We need 3,000 drive wheels a year for an indoor robot. Take the tyre's mid-plane on the axle line as datum, outward positive. The soft tyre is 160 mm outside, 30 wide and 5 thick, and must not creep round or off the wheel. The axle ends in a 6.5 mm square with its corners on 8 mm, from 4.5 to 14.5 mm. The inner bearing ring that the hub butts against is 12.5 mm outside and has its face at 4 mm. An M4 screw with a 12 mm washer pulls the hub on from outside. A fixed bearing housing, 30 mm in diameter, comes from inside and ends at 7 mm; the wheel turns round it. In its open mouth a circlip leaves 15 mm free for the hub. A guard limits the wheel to 18 mm outward. Loads are 290 N on the tyre, with someone's foot on the robot, and torque of 1.0 N m, 2.5 at peak.

The housing reaches past the tyre's middle, so a flat disc won't fit. I dish the wheel: the web lies from 8 to 11 mm outward, 1 mm clear of the housing, and the rim reaches back over it. The tyre's load then falls over the bearings.

Glass-filled PA6, injection moulded, is stiff enough and takes a tyre moulded and bonded round it. The rim is 2.8 mm thick at the web and drafted both ways from it, which leaves 2.0 mm at the inner edge. A ring 3 mm wide and 2 high stands on it and locks the tyre sideways.

Eight ribs tie web to rim on the inside. They start at 18 mm radius, nearly 3 mm clear of the housing. Eight gussets outside brace the hub.

The hub is 11 mm long with a 6.6 mm square socket. At 2.5 N m the edges of the axle's four flats press on it with about 36 MPa, over 9.5 mm of length; that is acceptable for a short peak in this material.

CAD program (CadQuery, mm):

```python
"""Wheel."""

import math
import cadquery as cq

PIN_DRAFT = 0.6
RIB = 1.5
WHEEL_D = 160
WHEEL_W = 30
TREAD = 5
TREAD_KEY = (3, 2)
RIM_T = 2.8
WEB_Z, WEB_T, HUB_D, HUB_IN, HUB_OUT = 9.5, 3, 13, 4, 15  # outward from the tyre's middle: the wheel is dished over its bearings
GUSSETS, GUSSET_R, WHEEL_RIB_R, WHEEL_RIB_Z = 8, 30, 18, -4
AXLE_D = 8
AXLE_SQUARE = 6.5
AXLE_COLLAR = 11.5


def tan(angle):
    return math.tan(math.radians(angle))


def wedge(at, way, width, thick, length, draft=PIN_DRAFT):
    """A rib or gusset: width x thick at its tip, growing with its draft up (way 1) or down (way -1)."""
    grow = length * tan(draft)
    plane = cq.Plane(origin=at, xDir=(1, 0, 0), normal=(0, -way, 0))
    return cq.Workplane(plane).wedge(
        width, length, thick, -grow, -grow, width + grow, thick + grow, centered=(True, False, True)
    )


def turned(points):
    """A solid of revolution about z from (radius, z) corners."""
    return cq.Workplane("XZ").polyline(points).close().revolve(360, (0, 0, 0), (0, 1, 0))


def tyre_seat():
    """Radius and height of the rim's outside, from its outer edge over the key to its inner edge; it is drafted both ways from the web."""
    rim, half, (key_w, key_h) = WHEEL_D / 2 - TREAD, WHEEL_W / 2, TREAD_KEY
    high, low = WEB_Z + key_w / 2, WEB_Z - key_w / 2
    return [
        (rim - (half - high) * tan(1), half),
        (rim, high),
        (rim + key_h, high),
        (rim + key_h, low),
        (rim, low),
        (rim - (half + low) * tan(1), -half),
    ]


(outer_r, half), (rim, _), *_, (inner_r, _) = seat = tyre_seat()
inside, high, low = rim - RIM_T, WEB_Z + WEB_T / 2, WEB_Z - WEB_T / 2
hub_r, collar_r, bore_r = HUB_D / 2, (AXLE_COLLAR + 0.5) / 2, AXLE_D / 2 + 0.05

gusset = wedge(
    ((GUSSET_R + HUB_D / 2 - 1) / 2, 0, HUB_OUT - 1), -1, GUSSET_R - HUB_D / 2 + 1, RIB, HUB_OUT - 1 - WEB_Z
)
rib = wedge(
    ((WHEEL_RIB_R + inside + 1) / 2, 0, WHEEL_RIB_Z), 1, inside + 1 - WHEEL_RIB_R, RIB, WEB_Z - WHEEL_RIB_Z
)

# rim, web and hub
wheel = turned([
    *seat,
    (inside + rim - inner_r, -half),
    (inside, low),
    (collar_r + (low - HUB_IN) * tan(5), low),
    (collar_r, HUB_IN),
    (0, HUB_IN),
    (0, HUB_OUT),
    (hub_r, HUB_OUT),
    (hub_r + (HUB_OUT - high) * tan(1), high),
    (inside, high),
    (inside + rim - outer_r, half),
])

for i in range(GUSSETS):
    angle = i * 360 / GUSSETS
    for part in (gusset, rib):
        wheel = wheel.union(part.rotate((0, 0, 0), (0, 0, 1), angle))

# squared axle hole, with a round chamfered mouth
axle = (
    cq.Workplane("XY")
    .circle(bore_r)
    .extrude(HUB_OUT)
    .intersect(cq.Workplane("XY").rect(AXLE_SQUARE + 0.1, AXLE_SQUARE + 0.1).extrude(HUB_OUT))
)
mouth = turned([
    (0, HUB_IN + 1),
    (bore_r, HUB_IN + 1),
    (bore_r, HUB_IN + 0.4),
    (bore_r + 0.5, HUB_IN - 0.1),
    (0, HUB_IN - 0.1),
])

result = wheel.cut(axle).cut(mouth)
```
